This is the exit wall of a steel inspection cabinet: blister packs leave through it, and fingers should find as little opening as possible. Indoors, 100 a year.

From the cabinet's front (y) and the floor (z):
- Front sheet ends at y 1.5; base underside z 40; roof underside z 1503.5, inner radius 48.5 at the front; back y 600. Base and roof have rear flanges below z 87 and above 1465.
- Packs: 178 wide about y 346, from z 864.5 to 877.5. A slide plate outside takes M4 at y 226 and 460, z 842.
- A chute bracket passes through at y 222 to 466, z 765 to 809.
- Flap sensor: M12 at y 400, z 893.
- Rear covers: M4, 24 in from the outer face, z 145, 401, 657, 770, 1088.5, 1407.
- A reject duct leaves at the back, 25 to 129 in from the outer face, z 520 to 556. Its near side is welded to this wall.

Two things pass through this wall at different heights, and I keep their openings apart. The pack slot is y 240 to 442 and z 852 to 881, which leaves 3.5 mm over the pack. The bracket's opening is y 220 to 468 and z 765 to 811, 2 mm clear at each side and above. A band of sheet 41 mm high remains between them, level with the slide plate's clinch nuts.

The sheet is 1.5 mm steel DC01, laser cut and folded, then welded and coated with the shell. At the back it turns in by 40 mm to take the covers' screws, between z 87 and 1465 where base and roof leave room.

The duct would run into that flange, so I notch it from z 516 to 557. The notch takes 15 mm of the width and leaves 25, and no cover screw is near it. The sensor's hole is 12.2 mm, with 5.9 mm of sheet between it and the slot.

The part in OpenSCAD (millimetres):

```openscad
// Right side. x counts from the cabinet's middle, so the wall's outer face is at x = 225; y counts from the cabinet's front and z from the floor.

$fn = 96;

SHELL = 1.5;
WIDTH = 450;
DEPTH = 600;
BOTTOM = 40;  // on levelling feet
TOP = 1505;
TOP_RADIUS = 50;
POST = 40;
HALF = WIDTH / 2;
INSIDE = HALF - SHELL;
LOWER_SILL = 87;
EXIT_Y = [240, 442];
PACK_SLOT_Z = [852, 881];  // the slot for the packs
SHELF_TOP = 755;
REAR_COVERS = [[90, 712], [715, 1462]];  // lower, upper
REAR_SCREW_X = 201;
REAR_SCREWS_Z = [for (c = REAR_COVERS) each [c[0] + 55, (c[0] + c[1]) / 2, c[1] - 55]];
FLAP_SENSOR_AT = [400, 893];
DECK = 10;
DECK_TOP = SHELF_TOP + DECK;
REJECT_X = 148;
REJECT_WIDTH = 104;
REJECT_OUTLET_Z = [516, 557];
TRANSFER_Y = [244, 442];
TRANSFER_SCREWS = [for (y = [TRANSFER_Y[0] - 18, TRANSFER_Y[1] + 18]) [y, 842]];
BRACKET_Y = [222, 466];
CHUTE_AT = [227.5, 210, 811];
CLINCH_4 = 5.4;
eps = 0.01;

function span(size, middle = 0) = [middle - size / 2, middle + size / 2];

// A box between two values on each axis.
module block(x, y, z) {
    translate([x[0], y[0], z[0]])
        cube([x[1] - x[0], y[1] - y[0], z[1] - z[0]]);
}

// A hole through the side wall, at [y, z].
module wall_hole(p, d) {
    translate([INSIDE - eps, p[0], p[1]])
        rotate([0, 90, 0])
            cylinder(d = d, h = SHELL + 2 * eps);
}

// A square bend and its leg along an edge of the sheet's outer face: it leaves toward x, turns toward y and ends height above that face.
module fold(t, height, length) {
    outer = 2 * t;
    linear_extrude(length) {
        intersection() {
            translate([0, outer])
                difference() {
                    circle(outer);
                    circle(outer - t);
                }
            square(outer);
        }
        translate([outer - t, outer])
            square([t, height - outer]);
        // root inside the sheet
        translate([-t, 0])
            square([t, t]);
    }
}

// A rounded window between two values of y and of z through the side wall.
module opening(y, z, radius) {
    translate([INSIDE - eps, 0, 0])
        rotate([90, 0, 90])
            linear_extrude(SHELL + 2 * eps)
                translate([y[0] + radius, z[0] + radius])
                    offset(r = radius)
                        square([y[1] - y[0] - 2 * radius, z[1] - z[0] - 2 * radius]);
}

// The wall's outline, y to the right and z up, with its top front corner rounded.
module outline(rear) {
    r = TOP_RADIUS - SHELL;
    top = TOP - SHELL;
    hull() {
        translate([SHELL, BOTTOM])
            square([rear - SHELL, top - r - BOTTOM]);
        translate([SHELL + r, BOTTOM])
            square([rear - SHELL - r, top - BOTTOM]);
        translate([SHELL + r, top - r])
            circle(r, $fn = 192);
    }
}

// What both sides share, drawn as the right one.
module side_panel() {
    rear = DEPTH - 2 * SHELL;
    difference() {
        union() {
            translate([INSIDE, 0, 0])
                rotate([90, 0, 90])
                    linear_extrude(SHELL)
                        outline(rear);
            translate([HALF, rear, LOWER_SILL])
                rotate([0, 0, 90])
                    fold(SHELL, POST, TOP - POST - LOWER_SILL);
        }
        for (z = REAR_SCREWS_Z)
            translate([REAR_SCREW_X, DEPTH + eps, z])
                rotate([90, 0, 0])
                    cylinder(d = CLINCH_4, h = SHELL + 2 * eps);
    }
}

difference() {
    side_panel();
    opening(EXIT_Y, PACK_SLOT_Z, 2);
    opening([BRACKET_Y[0] - 2, BRACKET_Y[1] + 2], [DECK_TOP, CHUTE_AT[2]], 2);  // bracket and chute close it from outside
    for (p = TRANSFER_SCREWS)
        wall_hole(p, CLINCH_4);
    wall_hole(FLAP_SENSOR_AT, 12.2);
    block(span(REJECT_WIDTH, REJECT_X), [DEPTH - SHELL - eps, DEPTH + eps], REJECT_OUTLET_Z);
}
```
